Design the spring that presses ten copper contact fingers onto a busbar stab; 7,200 are needed each year. The fingers stand in five pairs at a pitch of 20, the two of a pair 6 apart. Each has a recess 35 long in its back for the spring; with the stab out, the recess floors lie in one plane, the datum. Across the middle of the recess runs a 4 mm pin, its underside 2.3 above the datum, which takes the reaction and gives way by its play of 0.12. There the stab lifts the fingers by 0.46. Four flat ties, 7 wide and 0.8 thick, rise to the pin midway between the pairs. The housing's cheeks are 104 apart. Each finger must get 80 N, even though fingers wear unevenly.

One shallow roof of spring strip does it: the crest bears on the pin, and both edges press on the fingers. It is 34 long and 103 wide, to drop into the recess between the cheeks. A thickness of 0.8 and a rise of 1.5 fill the 2.3 under the pin. That is the spring as it sits with the stab out; it is drawn free, as it is made.

A solid leaf would rest on the highest fingers and starve the others. Four slits, 4 wide and 10 deep, in each edge leave five tongues, one for each pair, on a spine of 14. Four windows of 8 x 1.6 in the crest let the ties through.

Made to the shape in which it sits, it would press too little. A pair's share of the strip averages 18.2 wide, so 80 N bends each tongue end by 80 x 17³ / (3 x 206,000 MPa x 0.78 mm⁴) = 0.82. The stab's lift less the pin's play is only 0.34, which gives each finger 33 N. The bend is therefore 4° sharper, with a free rise of 2.1. That adds 17 x tan 2° = 0.59, and each finger gets 91 N; the excess is for wear and the bend's tolerance. The free crest stands 0.6 too high for the pin, so a clamp holds the leaf down with some 600 N while the pin goes in.

Each tongue end carries 91 N, half the load of its two fingers. At the crest, 17 away, a pair's share of the strip sees 91 x 17 / 1.96 mm³ = 790 MPa, which calls for hard spring strip. At this volume a progressive die slits, pierces, bends and cuts it off in one pass.

The model, in CadQuery:

```python
"""Cluster leaf. It presses each finger with at least 80 N once they are on the stab. The stays pass through its crest.

It is drawn free, as it is made: its bend is 4 degrees sharper than when it sits under the pin with the stab out.
"""

import math

import cadquery as cq

SIDES = (-1, 1)
PAIR_PITCH = 20
PAIRS = 5
LEAF_W = 103
LEAF_SPAN = 34
LEAF_RISE = 2.1  # free; the pin holds it down to 1.5
LEAF_T = 0.8
LEAF_SLIT = 4
LEAF_SPINE = 14
STAY_WINDOW = (8, 1.6)
STAY_XS = [(k - PAIRS / 2) * PAIR_PITCH for k in range(1, PAIRS)]


def slit_leaf():
    """One tongue at each end for every pair of fingers."""
    radius = 4
    slope = math.atan2(LEAF_RISE, LEAF_SPAN / 2)
    end_y = LEAF_SPAN / 2 + LEAF_T * math.sin(slope)
    end_z = LEAF_T * math.cos(slope)
    leaf = (
        cq.Workplane("YZ")
        .polyline(
            [
                (-LEAF_SPAN / 2, 0),
                (0, LEAF_RISE),
                (LEAF_SPAN / 2, 0),
                (end_y, end_z),
                (0, LEAF_RISE + LEAF_T / math.cos(slope)),
                (-end_y, end_z),
            ]
        )
        .close()
        .extrude(LEAF_W / 2, both=True)
        .edges(">Z")
        .fillet(radius + LEAF_T)
        .edges(cq.selectors.NearestToPointSelector((0, 0, LEAF_RISE)))
        .fillet(radius)
    )
    slits = (
        cq.Workplane("XY")
        .pushPoints([(x, s * LEAF_SPAN / 2) for x in STAY_XS for s in SIDES])
        .slot2D(LEAF_SPAN - LEAF_SPINE, LEAF_SLIT, 90)
        .extrude(2 * LEAF_RISE)
    )
    return leaf.cut(slits)


windows = (
    cq.Workplane("XY")
    .pushPoints([(x, 0) for x in STAY_XS])
    .slot2D(*STAY_WINDOW, 90)
    .extrude(2 * LEAF_RISE)
)

result = slit_leaf().cut(windows)
```
